Three cameras in a drone's turret ball must keep their aim relative to each other. They share one support, which goes in from the rear before the ball is closed.

Datum: the ball's centre line, y across and z up, in mm.

- Cameras, on the front: M3 threads at z 12, y −27 and 1; at z −37, y −36 and −8; at z −33, y 8 and 36.
- Video board, on the back: 3.2 holes at y ±30, z −46 and 4.
- Fan, on the back: 3.2 holes at y ±10, z 30.
- The ball offers four posts for 2.9 mm tapping screws, at y ±49, z −28 and y ±39, z 44.
- Room: 56 to each side, 59 up and down.
- Camera leads pass from front to back at both sides, near z 4.
- 0.55 kg of equipment at 3 g; 15 W of heat.

Needed: 60 a year.

Cameras that share one flat face cannot drift apart, so the support is a single plate. I laser-cut it from 4 mm 5052 aluminium, which also spreads the heat of the electronics. Then the threads are drilled and tapped in a jig.

The outline is 108 mm wide and 106 mm high, tapered toward top and bottom to follow the ball, and it passes the room at the sides with 2 mm to spare. The load is only 0.55 × 9.81 × 3 = 16 N, so stiffness and thread length set the thickness: 4 mm gives an M3 screw eight turns.

Camera and post screws come from behind through 3.4 mm clearance holes. The board and the fan go on the back, where there is no room for nuts against the cameras, so their six holes are tapped M3. A notch 8 mm high in each side lets the leads through without threading their plugs through a hole. The plate is anodised black.

The part in OpenSCAD (millimetres):

```openscad
/* Optical bench, drawn flat: x and y here are the brief's y (across) and z (up). The back face lies at z = 0, the cameras' face at z = 4. */

$fn = 96;

SIDES = [-1, 1];
CLEAR = 3.4;
BENCH = 4;
BENCH_EDGE = [[38, -56], [54, -36], [54, 14], [44, 50]];
BENCH_BOLTS = [for (p = [[49, -28], [39, 44]], side = SIDES) [side * p[0], p[1]]];
CAMERAS = [
    [-13, 12],   // Day camera
    [-22, -37],  // Thermal camera
    [22, -33],   // Spotter camera
];  // y, z
VIDEO_BOLTS = [for (y = [-30, 30], z = [-46, 4]) [y, z]];
VIDEO_BOLT_D = 3;
CAMERA_BOLT = 14;
FAN_Z = 40;
FAN_BOLTS = [for (y = [-10, 10]) [y, FAN_Z - 10]];
EDGE_R = 5;

CAMERA_BOLTS = [for (c = CAMERAS, side = SIDES) [c[0] + side * CAMERA_BOLT, c[1]]];


module holes(places, d) {
    for (p = places)
        translate(p)
            circle(d = d);
}


module outline() {
    left = [for (i = [len(BENCH_EDGE) - 1 : -1 : 0]) [-BENCH_EDGE[i][0], BENCH_EDGE[i][1]]];
    offset(r = EDGE_R)
        offset(delta = -EDGE_R)
            polygon(concat(BENCH_EDGE, left));
}


linear_extrude(height = BENCH)
    difference() {
        outline();
        holes(concat(CAMERA_BOLTS, BENCH_BOLTS), CLEAR);
        holes(concat(VIDEO_BOLTS, FAN_BOLTS), VIDEO_BOLT_D);
        for (side = SIDES)
            translate([side * 48, 4])
                square([24, 8], center = true);
    }
```
